One person must lock and free a drone's folding arm by hand, with about 5 N m, using a sleeve round the joint; in flight the arm's 69 N m tries to open the joint with a pull of 2.6 kN. Measured outward from the joint's face, the arm has an M60 x 2 thread from 0 to 10 mm, an O-ring centred at 11.5 mm that needs a 60.6 mm bore over it, and a 67 mm collar from 17 mm. Inward, the fixed side is 54 mm across as far as -55 mm, where it steps up to 56, and carries a sprung wire ring at -16 mm that stands out to 56.5. Freed, the sleeve must slide back at least 30 mm. A rubber wiper at -36 to -34 mm has to bear on it when locked. The mouth round it allows 68 mm across, and the two hub plates that it slides back between stand 66 mm apart. Yearly need: 6,000.

A union nut answers all of this: it pulls the faces together, takes out the play and stays on the craft when open. It is turned from 6061-T6 tube and anodised against wear.

The outside is 64 mm, which leaves 1 mm to each hub plate. The thinnest loaded section, 64 over 60 mm less the knurl's grooves, has 358 mm², so even the whole 2.6 kN gives a mean of 7 MPa. The thread is 10 mm long and comes free after 4.5 turns.

Inside, a 45 degree cone pulls on the wire ring and presses it into its groove, so the ring cannot climb out under load. Behind the cone, a 54.2 mm lip guides the sleeve on the 54 mm nose and meets the 56 mm step after 32 mm of travel.

The mouth is plain, 60.6 mm across, with a chamfer that leads it over the O-ring. At the other end a thin skirt reaches back to -39.8 mm, so the wiper has a smooth surface to bear on.

The outer 13 mm is knurled: at 5 N m the hand has to hold 156 N round the 64 mm sleeve, and on a smooth one a wet hand can slip. The knurl is straight, so its grooves lie across the way the hand turns. They are 1.6 mm apart and 0.5 mm deep, and leave 1.2 mm of wall over the O-ring. The knurl is cut, not rolled, so that the outside stays at 64 mm and the thin mouth stays round, and it is done ahead of anodising. The wiper never reaches that far, even with the sleeve slid right back.

CAD program (CadQuery, mm):

```python
"""Lock sleeve. A union nut: it draws the knuckle onto the root socket's face, so the arm has no play, and the O-ring under its mouth
drags with twice the torque that the arm's moment can put on the thread.
Its outer end is knurled for a wet hand."""

import cadquery as cq

NOSE_D = 54
LOCK_D = 60
LOCK_THREAD = 10
RING_X = -16
COLLAR_X = 17
SLEEVE_D = 64
SLEEVE_L = 56
SLEEVE_END = COLLAR_X - 0.8
SLEEVE_MOUTH = LOCK_D + 0.6
SLEEVE_LIP = -23
SLEEVE_KNURL = 13
KNURL_GROOVES = 126  # 1.6 apart
KNURL_DEPTH = 0.5


def section(points):
    """The half section of a round piece, as (diameter, place along the axis)."""
    return cq.Workplane("XY").polyline([(along, d / 2) for d, along in points]).close()


SLEEVE_START, SLEEVE_CLEAR_D, LIP_D = SLEEVE_END - SLEEVE_L, LOCK_D + 0.2, NOSE_D + 0.2
SLEEVE_THREAD = (LOCK_THREAD - 1, -1)
SLEEVE_CONE = [(LIP_D + 3.8, RING_X + 0.2), (LIP_D, RING_X - 1.7)]  # at 45 degrees, it hoops the ring in its groove
SLEEVE_SKIN = [(SLEEVE_D - 0.6, SLEEVE_END), (SLEEVE_D, SLEEVE_END - 0.3), (SLEEVE_D, SLEEVE_START + 0.5), (SLEEVE_D - 1, SLEEVE_START)]
SLEEVE_LEAD_IN = [(SLEEVE_MOUTH + 0.8, SLEEVE_END), (SLEEVE_MOUTH, SLEEVE_END - 0.7), (SLEEVE_MOUTH, SLEEVE_THREAD[0])]
SLEEVE_SKIRT = [(LIP_D, SLEEVE_LIP), (SLEEVE_CLEAR_D, SLEEVE_LIP), (SLEEVE_CLEAR_D, SLEEVE_START)]

inside = [*SLEEVE_LEAD_IN, *[(LOCK_D, x) for x in SLEEVE_THREAD], (SLEEVE_CLEAR_D, SLEEVE_THREAD[1]), (SLEEVE_CLEAR_D, SLEEVE_CONE[0][1]), *SLEEVE_CONE, *SLEEVE_SKIRT]
sleeve = section(SLEEVE_SKIN + inside[::-1]).revolve(360, (0, 0, 0), (1, 0, 0))

# the knurl's 90 degree grooves, cut in from the outer end
grooves = (
    cq.Workplane("YZ", origin=(SLEEVE_END - SLEEVE_KNURL, 0, 0))
    .polarArray(SLEEVE_D / 2, 0, 360, KNURL_GROOVES)
    .polygon(4, 2 * KNURL_DEPTH)
    .extrude(SLEEVE_KNURL + 1)
)

result = sleeve.cut(grooves)
```
